A plastic hood of about 3 kg covers a machine column and needs something to stand on. Design that support; the year's need is 100.

Take as datum the row of four M5 threads in the column's ledge, at 20 and 55 mm each side of the centre line. "Forward" is toward the work. The column is 156 mm wide and rises above the ledge from 18 mm forward of the row. The hood's underside lies 6 mm above the ledge. It takes two M5 screws from below, 261 mm forward and 94 mm each side, and two 6 mm locating pins, 2 mm behind the row and 106 mm each side. A light splash sheet of 0.5 kg hangs from the same front screws.

A slide 166 mm wide comes down between 262 and 275 mm forward. The hood is 232 mm wide at its front, 286 mm forward, and widens to 262 mm by 190 mm forward; nothing may show outside it. Someone may lean on a front corner with 100 N.

The support must reach round the column and leave the front open for the slide. That gives a flat fork: a bridge 34 mm deep on the ledge, and two arms that run forward past the column. Their inner edges stand 168 mm apart, 6 mm clear of the column at each side and 1 mm clear of the slide. The ledge screws have 0.25 mm of play in their holes, the outer ones 55 mm from the centre line, so the arms' tips, 271 mm forward, could swing 271 x 0.25 / 55 = 1.2 mm sideways and touch the slide. The arms are therefore set with an even gap to the lowered slide before these screws are drawn tight.

The plate is 6 mm thick, which brings its top exactly to the hood's underside. Each arm widens from 26 mm at its tip to 38 mm at the bridge, because bending grows that way. With 100 N on the hood's front corner, 270 mm from the bridge, the stress there is 27,000 / (38 x 6² / 6) = 118 MPa, well under the yield of S355.

A laser cuts the outline and all holes in one pass: 5.5 mm for the screws and 5 mm for the pins. As a laser can't hold a press fit, the pins' holes are then drilled and reamed to 6 mm H7. Corners are rounded by 4 mm. The plate is powder-coated, with its fits masked.

The part in FreeCAD (millimetres):

```python
"""Hood carrier. The middle of the row of four threads lies on the ledge at x = 768, y = 0, z = 861; forward is -x, and z points up."""

import FreeCAD as App
import Part
from FreeCAD import Vector

UP = Vector(0, 0, 1)


def grid(xs, ys, zs):
    """Every point with one of these x, y and z."""
    xs, ys, zs = [v if isinstance(v, (tuple, list)) else (v,) for v in (xs, ys, zs)]
    return [Vector(x, y, z) for x in xs for y in ys for z in zs]


def both(*values):
    return [sign * v for v in values for sign in (-1, 1)]


CLEAR = {3: 3.4, 4: 4.5, 5: 5.5, 6: 6.6, 8: 9, 10: 11, 12: 13.5}
COLUMN_LEDGE = (782, 861)
CARRIER_T, CARRIER_X, CARRIER_Y, CARRIER_BRIDGE = 6, (497, 786), (84, 110, 124), 752
CARRIER_SCREWS = grid(768, both(20, 55), COLUMN_LEDGE[1] + CARRIER_T)
HOOD_RIM = 867
HOOD_SCREWS, HOOD_PINS = grid(507, both(94), HOOD_RIM), grid(770, both(106), HOOD_RIM)  # two screws from below hold it on two pins


def slab(points, a, b, radius):
    """Extrudes a polygon along z from a to b, with all its corners rounded."""
    corners = [Vector(x, y, a) for x, y in points]
    face = Part.Face(Part.makePolygon(corners + corners[:1]))
    solid = face.extrude(UP * (b - a))
    upright = [e for e in solid.Edges if e.BoundBox.ZLength > (b - a) / 2]
    return solid.makeFillet(radius, upright)


def drill(shape, points, way, d, depth):
    """Holes from points on a face that looks along way."""
    return shape.cut([Part.makeCylinder(d / 2, depth, p, -way) for p in points])


(front, back), (inner, tip, root) = CARRIER_X, CARRIER_Y
half = [(CARRIER_BRIDGE, inner), (front, inner), (front, tip), (back, root)]
carrier = slab(half + [(x, -y) for x, y in reversed(half)], COLUMN_LEDGE[1], HOOD_RIM, 4)
carrier = drill(carrier, CARRIER_SCREWS + HOOD_SCREWS, UP, CLEAR[5], CARRIER_T)
carrier = drill(carrier, HOOD_PINS, UP, 6, CARRIER_T)

result = carrier
Part.show(result)
```
